In a car's differential this gear collects up to 700 N·m, either way, from two opposed pinions and hands it to a drive shaft; two per unit make 200,000 a year, running in splashed oil. Distances count from where the axes cross at right angles: each pinion has 10 teeth of module 4.5 mm at a cone distance of 40.6 mm, pressure angle 25°, addendum 6 mm, and teeth from 26 to 42 mm out, and turns on a 16 mm shaft, while the case has a 35 mm counterbore from 31 to 39 mm and a flat seat at 31 mm bearing a 1 mm washer of 36 mm bore, in a room of 44 mm radius entered by a window 74 mm wide. The drive shaft comes from the counterbore's side with an ISO 4156 spline, 20 teeth, module 1.25, 30°, and a snap ring that must close going in, catch behind the spline and pull out again.

A cone distance of 40.6 mm with 10 pinion teeth calls for 15 here. The gear is 70 mm across and passes the 74 mm window.

It is forged in 16MnCr5 with its teeth, since cutting 200,000 sets from solid would be slow, and case-hardened. The teeth are 5.5 mm thick at the pitch cone, as the pinion's long addendum takes the rest. Root stress is estimated at 810 MPa at peak torque and is to be tested.

The hub is 34.96 mm, 0.04 mm free in the counterbore, and ends 1 mm short of its floor, so that thrust goes to the washer only. A 0.6 mm radius standing on the back face at the hub's foot would reach 36.16 mm, past the washer's 36 mm bore, and a washer lying off centre would ride up on it. The radius is therefore sunk into the back face, in a half-round groove 0.6 mm deep and 1.2 mm wide round the hub. The groove reaches 37.36 mm, and since the washer can shift only 0.52 mm, the edge of its bore always lies over the groove.

The spline is broached right through, with 15 mm at full depth. Its flanks see about 700,000 / (20 x 1.1 x 15 x 12.6) = 170 MPa. A 30° cone from 28 to 24 mm closes the snap ring. Behind the spline, a 1.5 mm chamfer at 45° catches the ring and should let it out under a firm pull, which is to be tested.

CAD program (FreeCAD, mm):

```python
"""Side gear."""

from math import acos, asin, atan, cos, degrees, hypot, pi, radians, sin, sqrt, tan

import FreeCAD as App
import Part
from FreeCAD import Vector

EDGE = 0.5
SEAT_R = 43  # spherical pinion seats
THRUST_Z = 31
SOCKET_D = 35
PINION_TEETH, SIDE_TEETH, MODULE, PRESSURE, BACKLASH = 10, 15, 4.5, 25, 0.04
PINION_ADDENDUM, SIDE_ADDENDUM, ROOT_CLEARANCE, ROOT_ROUND, FLANK_DRAFT = 6, 2.6, 1, 1.8, 3.5
WASHER_T, END_PLAY = 1, 0.02
SIDE_D, SIDE_TOE, SIDE_FRONT, SIDE_END = 70, 13, 18, 38
SPLINE_TEETH, SPLINE_MODULE, SPLINE_PRESSURE = 20, 1.25, 30  # ISO 4156 INT 20z x 1.25m x 30P x 5H, for the drive shafts
SPLINE_MINOR, SPLINE_MAJOR, SPLINE_SPACE = 24, 26.9, 2.02  # the space is broached at the top of its class, as hardening closes it
LEAD_IN_D, LEAD_IN_L = 28, 3.5  # a 30 degree cone closes the drive shaft's snap ring
SPLINE_EDGE = 1.5  # the ring catches behind this 45 degree chamfer and is pulled out over it
HUB_PLAY = 0.04
HUB_R = 0.6  # half-round groove at the hub's foot, sunk into the back face to clear the washer
CONE_DISTANCE = MODULE * hypot(PINION_TEETH, SIDE_TEETH) / 2
BACK_R = SEAT_R - WASHER_T - END_PLAY
SIDE_BACK = THRUST_Z - WASHER_T - END_PLAY
SIDE_HUB_D = SOCKET_D - HUB_PLAY


def polar(r, angle):
    return r * cos(angle), r * sin(angle)


def xz(x, z):
    return Vector(x, 0, z)


def bevel_cones(teeth):
    """Half angles of the root, pitch and tip cones of the bevel gear with so many teeth."""
    own, other = (PINION_ADDENDUM, SIDE_ADDENDUM)[:: 1 if teeth == PINION_TEETH else -1]
    pitch = asin(teeth * MODULE / 2 / CONE_DISTANCE)
    return pitch - atan((other + ROOT_CLEARANCE) / CONE_DISTANCE), pitch, pitch + atan(own / CONE_DISTANCE)


def bevel_flank(teeth, share):
    """A ray from the apex along the spherical involute flank of the gap on the x axis; share is 0 at the flank's foot, and 1 just past its tip."""
    root, pitch, tip = bevel_cones(teeth)
    base = asin(sin(pitch) * cos(radians(PRESSURE)))
    shift = (PINION_ADDENDUM - SIDE_ADDENDUM) * tan(radians(PRESSURE)) * (1 if teeth == PINION_TEETH else -1)
    half_gap = (pi * MODULE / 2 - shift + BACKLASH / 2) / (teeth * MODULE)
    involute = lambda cone: acos(cos(cone) / cos(base)) / sin(base) - acos(tan(base) / tan(cone))
    # The flank begins above the root's round, and where it has draft enough to leave the die
    foot = max(root + ROOT_ROUND / CONE_DISTANCE, acos(cos(base) * cos(asin(sin(radians(FLANK_DRAFT)) / sin(base)))))
    cone = foot + (tip + 0.01 - foot) * share
    return Vector(*polar(sin(cone), half_gap + involute(cone) - involute(pitch)), cos(cone))


def bevel_gaps(teeth):
    """The tooth gaps of a straight bevel gear."""
    root, pitch, _ = bevel_cones(teeth)
    # Square to the pitch cone's line, with its origin in the apex
    plane = App.Placement(Vector(0, 0, 0), App.Rotation(Vector(0, 1, 0), degrees(pitch)))
    rays = [plane.inverse().multVec(bevel_flank(teeth, k / 5)) for k in range(6)]
    points = [ray * (CONE_DISTANCE / ray.z) for ray in rays]
    opposite = [Vector(p.x, -p.y, p.z) for p in reversed(points)]
    bottom = Vector(CONE_DISTANCE * tan(root - pitch), 0, CONE_DISTANCE)
    flank = Part.BSplineCurve()
    flank.interpolate(points)
    foot = flank.toShape().tangentAt(0)
    half_width = points[-1].y + 1

    # The root and both flanks become one smooth edge
    reach = (points[0] - bottom).Length / 3
    level = Vector(0, 1.3 * reach, 0)
    curve = Part.BSplineCurve()
    curve.interpolate(opposite)
    for poles in (
        [opposite[-1], opposite[-1] + Vector(-foot.x, foot.y, 0) * reach, bottom - level, bottom],
        [bottom, bottom + level, points[0] - foot * reach, points[0]],
    ):
        bezier = Part.BezierCurve()
        bezier.setPoles(poles)
        curve.join(bezier.toBSpline())
    curve.join(flank)

    sides = Part.makePolygon([
        points[-1],
        Vector(2 * MODULE, half_width, CONE_DISTANCE),
        Vector(2 * MODULE, -half_width, CONE_DISTANCE),
        opposite[0],
    ])
    outline = Part.Wire([curve.toShape()] + sides.Edges)
    gap = Part.makeLoft([outline.scaled(f) for f in (0.4, 1.4)], True, True)
    gap.Placement = plane
    return [gap.rotated(Vector(0, 0, 0), Vector(0, 0, 1), 360 * k / teeth) for k in range(teeth)]


def spline_flanks(steps):
    """Points along each involute flank of the drive shaft spline, in order round the bore."""
    pitch_d, pressure = SPLINE_TEETH * SPLINE_MODULE, radians(SPLINE_PRESSURE)

    def half_space(r):
        roll = acos(pitch_d / 2 * cos(pressure) / r)
        return SPLINE_SPACE / pitch_d + tan(pressure) - pressure - tan(roll) + roll

    inner = SPLINE_MINOR / 2 - 0.1
    radii = [inner + (SPLINE_MAJOR / 2 - inner) * k / steps for k in range(steps + 1)]
    return [
        [Vector(*polar(r, 2 * pi * k / SPLINE_TEETH - way * half_space(r)), 0) for r in radii[::way]]
        for k in range(SPLINE_TEETH)
        for way in (1, -1)
    ]


root, _, tip = bevel_cones(SIDE_TEETH)
bore, hub, r = SPLINE_MINOR / 2, SIDE_HUB_D / 2, SIDE_D / 2
front = Part.makePolygon([
    xz(bore, SIDE_FRONT + SPLINE_EDGE),
    xz(bore + SPLINE_EDGE, SIDE_FRONT),
    xz(SIDE_FRONT * tan(root) - 1, SIDE_FRONT),
    xz(SIDE_TOE * tan(tip), SIDE_TOE),
    xz(r, r / tan(tip)),
    xz(r, sqrt(BACK_R**2 - r**2)),
])
back = [
    Part.Arc(
        xz(r, sqrt(BACK_R**2 - r**2)),
        xz(*polar(BACK_R, (acos(r / BACK_R) + asin(SIDE_BACK / BACK_R)) / 2)),
        xz(sqrt(BACK_R**2 - SIDE_BACK**2), SIDE_BACK),
    ),
    Part.LineSegment(xz(sqrt(BACK_R**2 - SIDE_BACK**2), SIDE_BACK), xz(hub + 2 * HUB_R, SIDE_BACK)),
    Part.Arc(xz(hub + 2 * HUB_R, SIDE_BACK), xz(hub + HUB_R, SIDE_BACK - HUB_R), xz(hub, SIDE_BACK)),
]
inside = Part.makePolygon([
    xz(hub, SIDE_BACK),
    xz(hub, SIDE_END - EDGE),
    xz(hub - EDGE, SIDE_END),
    xz(LEAD_IN_D / 2, SIDE_END),
    xz(bore, SIDE_END - LEAD_IN_L),
    xz(bore, SIDE_FRONT + SPLINE_EDGE),
])
profile = Part.Wire(front.Edges + [curve.toShape() for curve in back] + inside.Edges)
gear = Part.Face(profile).revolve(Vector(0, 0, 0), Vector(0, 0, 1), 360)

for gap in bevel_gaps(SIDE_TEETH):
    gear = gear.cut(gap)

flanks = spline_flanks(2)
broach = []
last = flanks[-1][-1]
for start, middle, end in flanks:
    broach += [Part.LineSegment(last, start).toShape(), Part.Arc(start, middle, end).toShape()]
    last = end
gear = gear.cut(Part.Face(Part.Wire(broach)).extrude(Vector(0, 0, SIDE_END)))

result = gear
Part.show(result)
```
